Each end of a crane girder, an I-beam 280 mm high and 122 mm wide with an 8.5 mm web, needs closing, 300 a year. The same piece gives a face to a steel angle with 50 mm legs that runs out sideways and holds a cable wire. Measured from the beam's underside and the middle of its web, the angle lies flat from 138 to 188 mm up and the wire pulls toward the girder with 2 kN, 400 mm to one side.

The wire's pull is small but acts far out: 2 kN × 0.4 m = 800 N·m, which tries to twist the angle off the beam's end. Between the flanges only the thin web stands behind the plate, so the plate bends about it. Counting 130 mm of its height as working, with half the moment on each side of the web, 10 mm of thickness keeps this near 185 MPa, and the flanges relieve it further. At 5 mm the same sum gives four times the stress, far past the 235 MPa yield.

The width is 130 mm, 4 mm more than the flanges on each side. This leaves a ledge for the weld and gives the angle a longer seat. The height is the beam's own 280 mm, so nothing stands above the top flange or below the running flange.

It is a plain rectangle without holes, laser cut from S235, welded on and painted with the girder.

The model, in build123d:

```python
"""Girder end plate. x = 0 is the middle of the beam's web, y = -140 its underside, and z = 0 the face against the beam's end."""

from math import radians, tan
from build123d import *

BEAM_H = 280
GIRDER_END_W, GIRDER_END_T = 130, 10
CUT = Mode.SUBTRACT


def rounds(spots, d, start, end, mode=Mode.ADD, draft=0):
    """Cylinders along z, or cones that narrow from start to end by the draft."""
    way, high = (0, 0, 1 if end > start else -1), abs(end - start)
    planes = [Plane((x, y, start), (1, 0, 0), way) for x, y in spots]
    add([Solid.make_cone(d / 2, d / 2 - high * tan(radians(draft)), high, p) if draft else Solid.make_cylinder(d / 2, high, p) for p in planes], mode=mode)


def holes(spots, d, start, end):
    rounds(spots, d, start, end, CUT)


length = GIRDER_END_W
width = BEAM_H
t = GIRDER_END_T
spots = ()
d = 0
corner = 0

with BuildPart() as part:
    with BuildSketch():
        RectangleRounded(length, width, corner) if corner else Rectangle(length, width)
    extrude(amount=t)
    if spots:
        holes(spots, d, 0, t)

result = part.part
```
